A circuit board that reads muscle signals sits on the outside of a leg brace's thigh shell, where hands and clothing brush it, and needs an insulating cover; five a year, indoors. The board is 52 x 24 x 1.6 mm. Its top carries two headers, 4.3 mm high with their plugs, centred 24.7 mm either side of its middle; they are 10.8 and 20.8 mm wide, and their leads leave at the ends. The cover is glued to a flat of 56 x 28.6 mm, and has to hold the board against the tug of its leads.

Leads leave at both ends, so a sleeve open at each end fits better than a box with a lid, and needs no screws. I print it in PA12, which insulates and bonds to the flat.

The passage is 24.6 mm wide, 0.3 mm more than the board on each side. It is 6.6 mm high, against 5.9 mm for board and plugs. With walls of 1.5 mm the sleeve measures 55 x 27.6 x 9.6 mm and stays inside its flat.

The board slides in from one end, whose mouth is chamfered, until it meets a lip at the other. The lip is 1.3 mm high, lower than the board's top, so the plug passes over it. The board is then glued. The two long top edges are rounded to 2 mm, so that clothing slides over them. The two across the open ends are printed square, and have to be broken by about 0.5 mm with a file before the sleeve is glued on.

The model, in CadQuery:

```python
"""EMG housing. A sleeve that the board slides into, down to a lip; each end is open for a plug"""

import cadquery as cq

BOARD_T = 1.6
EMG_BOARD, EMG_WALL, EMG_PLAY, EMG_ROOM = (52, 24), 1.5, 0.3, 6.6
EMG_HOUSING = (EMG_BOARD[0] + 2 * EMG_WALL, EMG_BOARD[1] + 2 * (EMG_WALL + EMG_PLAY), EMG_ROOM + 2 * EMG_WALL)
FROM_FLOOR = (True, True, False)

length, width, height = EMG_HOUSING
room = cq.Workplane("XY", origin=(0, 0, EMG_WALL)).box(
    length, width - 2 * EMG_WALL, EMG_ROOM, centered=FROM_FLOOR
)
lip = cq.Workplane("XY", origin=((EMG_WALL - length) / 2, 0, EMG_WALL)).box(
    EMG_WALL, width - 2 * EMG_WALL, BOARD_T - EMG_PLAY, centered=FROM_FLOOR
)
mouth = cq.selectors.BoxSelector(
    (length / 2 - 0.1, -width / 2 + EMG_WALL - 0.1, EMG_WALL - 0.1),
    (length / 2 + 0.1, width / 2 - EMG_WALL + 0.1, EMG_WALL + EMG_ROOM + 0.1),
)

housing = (
    cq.Workplane("XY")
    .box(length, width, height, centered=FROM_FLOOR)
    .edges("|X and >Z")
    .fillet(EMG_WALL + 0.5)
    .cut(room)
    .edges(mouth)
    .chamfer(0.5)
    .union(lip)
)

result = housing
```
